A robotic mower charges by driving up to a station whose two sprung contacts press against it from the front. Design the contact on the mower's side.

It stands on a flat plastic cover 3 mm thick; take the cover's top as zero. The cover has a 5.5 mm hole, with a recess 9.2 mm across and 1.15 mm deep round it for an O-ring, which must be closed off. The cable's M5 ring terminal lies under the cover. The station's contact touches between 7 and 11 mm up. The hood's edge is 20 mm up. When the bumper is pushed in, its rim, 6 mm high, comes within 10 mm of the hole's axis.

Current is 2.5 A at 29.4 V, several times a day, in rain and with fertiliser about. Two per mower, so 8,000 a year.

Sprung contacts scrape this piece several times a day in the wet. A plated surface would wear through, so it is solid stainless 303, turned from bright 16 mm bar. The bar's own skin is the contact face, and the lathe only taps, parts off and chamfers.

A plain round needs no alignment when it is fitted. Its 8 mm radius leaves 2 mm to the bumper's rim and covers the O-ring's recess with over 3 mm of flat foot all round.

The height is 13 mm. The top 1.5 mm is chamfered, so the full diameter reaches 11.5 mm, just past the contact's upper edge, and the hood's edge stays 7 mm away.

An M5 hole enters from below, drilled 10 mm deep and threaded for 7 mm, which leaves the tap 3 mm to run out. The screw clamps the terminal, the cover and the O-ring together and carries the current. The hole is blind, with 3 mm of steel above it, or 1.7 mm over the drill's point, so no water can follow the thread.

CAD program (CadQuery, mm):

```python
"""Charging stud."""

import cadquery as cq

STUD_D = 16
STUD_H = 13

stud = (
    cq.Workplane("XY")
    .circle(STUD_D / 2)
    .extrude(STUD_H)
    .faces(">Z")
    .edges()
    .chamfer(1.5)
    .faces("<Z")
    .workplane()
    .hole(5, 10)  # M5
)

result = stud
```
